Two moulded blocks, front and rear, make up the drone's body, and one member on each side has to join them. That's 200 a year. Measure from the middle of the aircraft: the front block starts 87 mm ahead, the rear one 82 mm behind, and each can take the member in to 155.5 mm. Across, you have 25 mm, and 60 mm in height.

Worst load: one rotor at each end of the member lifts 147 N, 427 mm from the middle. The landing legs are screwed up from below with M5 screws at 101 and 141 mm, fore and aft. Each pair goes into a nut bar 15 wide, 55 long and 6.4 thick that must lie directly above the member's lower face. The power and signal leads to the rear, up to 4.5 mm thick, run along the same path and should stay out of the spray.

Bending at the middle is 147 × 0.427 = 63 N m if I ignore the weight in between. A closed box suits that, resists twist between the blocks, and gives the leads a dry duct. I take 20 x 50 aluminium box with 1.5 mm walls, standing upright. Its section modulus is 2,450 mm³, so the stress is 26 MPa, about a tenth of what 6061-T6 bears.

Inside, 17 x 47 mm takes the 15 mm nut bar on the floor and leaves about 40 mm of height for the leads. The length is 310 mm, which leaves 0.5 mm free at each end.

The only machining is four 5.5 mm holes through the lower wall, at 101 and 141 mm each way from the middle. The upper wall stays whole. So the piece is sawn from stock, drilled in a jig and anodised black against the wet.

The model, in CadQuery:

```python
"""Side beam."""

import cadquery as cq

BEAM_W = 20
BEAM_H = 50
BEAM_WALL = 1.5
BEAM_L = 310
BOLT_Y = 20
LEG_Y = 121
CLEARANCE = {3: 3.4, 4: 4.5, 5: 5.5, 6: 6.6}

BEAM_HOLES = [(0, y * LEG_Y + dy) for y in (-1, 1) for dy in (-BOLT_Y, BOLT_Y)]

beam = (
    cq.Workplane("XZ")
    .rect(BEAM_W, BEAM_H)
    .rect(BEAM_W - 2 * BEAM_WALL, BEAM_H - 2 * BEAM_WALL)
    .extrude(BEAM_L / 2, both=True)
)
bores = (
    cq.Workplane("XY", origin=(0, 0, -BEAM_H / 2))
    .pushPoints(BEAM_HOLES)
    .circle(CLEARANCE[5] / 2)
    .extrude(BEAM_WALL + 3)
)

result = beam.cut(bores)
```
